On an inversion table, each heel rests in a soft rubber cup that swivels on a 22 mm painted steel rod, and this part has to hold the cup in shape and in place on that rod. From the rod's axis, the cup is 77 mm wide along the rod, its flat back is 17 mm behind, its front edge is 41 mm in front, and it stands 57 mm above and below; spring clips of 31 mm diameter, pushed onto the rod at both sides, need a hard face to bear on. The heel may press with 670 N, the part is in plain view and touched by bare feet in dry rooms, and 40,000 are made a year.

Left alone, the rubber would bulge sideways and the clips would dig into it. A U of thin steel round the back and both sides cures both.

I stamp it from 1.5 mm DC01, which bends cleanly, and zinc plate it for a bright finish. The inside is 77 mm wide, to fit the cup, and the web lies against the cup's back.

The sides are 62 mm high, which gives the 31 mm clips a full face. They end 22 mm in front of the rod, well short of the cup's soft front edge, and their corners are rounded at 4 mm for bare skin.

The rod passes through 22.5 mm holes, loose enough to swivel over paint. If the holes took the whole heel load, bearing would be 670 / (2 × 22 × 1.5) = 10 MPa, so thicker steel would gain nothing. The parts are tumbled before plating to remove sharp edges.

The part in CadQuery (millimetres):

```python
"""Cup bracket."""

import cadquery as cq

ROD_HOLE = 22.5
CUP_W = 77
CUP_BACK = 17
CLIP_T, CLIP_H, CLIP_REACH = 1.5, 62, 22
CLIP_CORNER_R = 4

# A U that opens to +x, bent at radius CLIP_T
inside = (
    cq.Workplane("XY", origin=(-CUP_BACK, 0, 0))
    .box(CUP_BACK + CLIP_REACH, CUP_W, CLIP_H, centered=(False, True, True))
    .edges("|Z and <X")
    .fillet(CLIP_T)
)

bracket = (
    cq.Workplane("XY", origin=(-CUP_BACK - CLIP_T, 0, 0))
    .box(CUP_BACK + CLIP_T + CLIP_REACH, CUP_W + 2 * CLIP_T, CLIP_H, centered=(False, True, True))
    .edges("|Z and <X")
    .fillet(2 * CLIP_T)
    .cut(inside)
    .edges("|Y and >X")
    .fillet(CLIP_CORNER_R)
)

# Hole along y through both flanges
rod_hole = cq.Workplane("XZ").circle(ROD_HOLE / 2).extrude(CUP_W, both=True)

result = bracket.cut(rod_hole)
```
